A quadcopter's nose camera hangs between two upright cheeks that also shield its lens. Design the cheek; both sides use the same piece, 40,000 a year. Datum: the camera's pivot, midway between two decks.

- The decks are 1.5 mm thick. Posts hold them 15 mm apart, and screws pull the upper one down.
- Each deck has a slot, 7 × 1.6 mm with round ends, centred 1.7 mm behind the pivot. The cheek must sit there without play.
- The decks' front edges lie 6.1 mm ahead of the pivot. A post starts 8.4 mm behind it.
- The camera has an M2 thread on the pivot. Its screw clamps the tilt and is reset by hand.
- As it tilts, the lens reaches up to 8.6 mm ahead of the pivot.
- A head-on knock of 40 N may land on one cheek.
- Dry outdoor use; cheap and light.

The cheek must be flat and stiff and fit a 1.6 mm slot, so it is routed from 1.5 mm phenolic laminate.

Its curved nose stands 9.8 mm ahead of the pivot, 1.2 mm beyond the lens's furthest reach. Behind it, horns above and below hook 0.1 mm in front of the decks' edges, so a head-on knock goes into both decks and not only into the tabs.

Each tab is 6.2 mm long. The slot's round ends leave only 6 mm across the tab's thickness, so the corners wedge; 0.3 mm chamfers start them. The shoulders are 15.15 mm apart against 15 mm posts, so the deck screws nip the cheek. A cutter leaves round inside corners that would hold the shoulders off, hence the 1.4 mm reliefs.

The back edge ends 7.2 mm behind the pivot, 1.2 mm short of the post. The pivot hole is 2.1 mm. Two 4.2 mm holes sit near the nose.

CAD program (OpenSCAD, mm):

```openscad
// Side plate. Lies flat: the nose points to -x, the camera's pivot is at x = -35.7, and y is the height above it.

$fn = 96;

PLATE_T = 1.5;
POST_L = 15;
M2_CLEAR = 2.1;
NOSE_X = -41.8;
// the tabs' corners wedge in the round ends of their slots
TAB_X = -34;
TAB_L = 6.2;
TAB_LEAD = 0.3;
SIDE_NIP = 0.15;  // the side plates' shoulders stand higher than the posts, so that the top screws clamp them
PIVOT_X = -35.7;
SIDE_NOSE_X = -45.5;
SIDE_HORN_X = -43;
SIDE_WAIST_X = -31;
SIDE_BACK_X = -28.5;
SIDE_HOLE_X = -40.2;
SIDE_HOLE_Z = 3.7;
SIDE_HOLE_D = 4.2;
RELIEF_D = 1.4;  // corner reliefs beside tabs and horns

inner = (POST_L + SIDE_NIP) / 2;
outer = POST_L / 2 + PLATE_T;
horn = NOSE_X - 0.1;
tab_front = TAB_X - TAB_L / 2;
tab_back = TAB_X + TAB_L / 2;

// Arc from [end_x, -y] through [mid_x, 0] to [end_x, y]
function arc(end_x, mid_x, y, steps = 32) =
    let (sag = end_x - mid_x, r = (y * y + sag * sag) / (2 * sag), a = asin(y / r))
    [for (i = [-steps:steps]) [mid_x + r * (1 - cos(a * i / steps)), r * sin(a * i / steps)]];

// Upper edge, between the nose's arc and the back's
edge = [
    [horn, outer],
    [horn, inner],
    [tab_front, inner],
    [tab_front, outer - TAB_LEAD],
    [tab_front + TAB_LEAD, outer],
    [tab_back - TAB_LEAD, outer],
    [tab_back, outer - TAB_LEAD],
    [tab_back, inner]
];

module outline() {
    polygon(concat(
        arc(SIDE_HORN_X, SIDE_NOSE_X, outer),
        edge,
        arc(SIDE_BACK_X, SIDE_WAIST_X, -inner),
        [for (i = [len(edge) - 1:-1:0]) [edge[i][0], -edge[i][1]]]
    ));
}

linear_extrude(PLATE_T)
    difference() {
        outline();
        for (side = [-1, 1]) {
            for (x = [horn + RELIEF_D / 2, tab_front - RELIEF_D / 2, tab_back + RELIEF_D / 2])
                translate([x, side * inner]) circle(d = RELIEF_D);
            translate([SIDE_HOLE_X, side * SIDE_HOLE_Z]) circle(d = SIDE_HOLE_D);
        }
        translate([PIVOT_X, 0]) circle(d = M2_CLEAR);
    }
```
